- Three of these sit in a robot's charging port: 1200 a year.
- Each passes up to 30 A from a sprung dock pin, which lands on its front, to a ring terminal for an M5 screw at the back.
- Insulator, from its front face: a pocket 26.3 x 24.3 mm with corners of 4.5 mm, 8 mm deep; behind it a 14.5 mm hole through the remaining 12 mm.
- A guard plate lies over the insulator. Its opening is 24 x 22 mm, so it can retain the contact's rim.
- The cable's clamping force must not depend on the insulator, which may creep.
- Air: dusty, sometimes damp. The pin wipes the face at every docking.

The cable must be clamped against metal all the way, so pad and stem are one piece of copper, milled from bar. A screwed-on stem would add a joint that can loosen and heat up.

The pad is 26 x 24 x 8 mm and fills its pocket flush. The stem is 14 mm in diameter and 14 mm long, 2 mm more than the insulator behind the pocket. The ring terminal therefore lies on copper. Around the M5 thread 134 mm2 remain, which is 0.22 A/mm2 at 30 A.

The thread is blind, 11 mm deep from the back, so the contact face stays whole. Nickel plating keeps the face from tarnishing in damp air.

The model, in CadQuery:

```python
"""Charging contact. z = 0 is the pad's back, on the pocket's floor; the face that the pin meets is up, at z = 8."""

import math
import cadquery as cq

CHARGER = (166, 70, 20)
CONTACT = (26, 24, 8)
CONTACT_BOSS = 14
COARSE = {3: 0.5, 4: 0.7, 5: 0.8, 6: 1, 8: 1.25, 10: 1.5, 12: 1.75}


def tan(degrees):
    return math.tan(math.radians(degrees))


def tapped_hole(d, depth):
    """A blind tapped hole's cutter, from z = 0 up. The d of a tapped hole is its thread."""
    pitch = COARSE[d]
    drill_d = round(d - pitch + 0.01, 1)
    drill_depth = depth + math.ceil(3 * pitch)  # to the end of the drill's full diameter
    point = drill_d / 2 / tan(59)
    return (
        cq.Workplane("XZ")
        .polyline([
            (0, 0),
            (d / 2, 0),
            (d / 2, depth),
            (drill_d / 2, depth),
            (drill_d / 2, drill_depth),
            (0, drill_depth + point),
        ])
        .close()
        .revolve(360, (0, 0), (0, 1))
    )


CONTACT_SEAT = CHARGER[2] - CONTACT[2]
CONTACT_BOSS_L = CONTACT_SEAT + 2
CONTACT_TAP = tapped_hole(5, 11).translate((0, 0, -CONTACT_BOSS_L))

contact = (
    cq.Workplane("XY")
    .box(*CONTACT, centered=(True, True, False))
    .edges("|Z")
    .fillet(4.5)
)
boss = cq.Workplane("XY").circle(CONTACT_BOSS / 2).extrude(-CONTACT_BOSS_L)
contact = contact.union(boss)  # passes the insulator, so the cable's lug lies on copper
contact = contact.cut(CONTACT_TAP)

result = contact
```
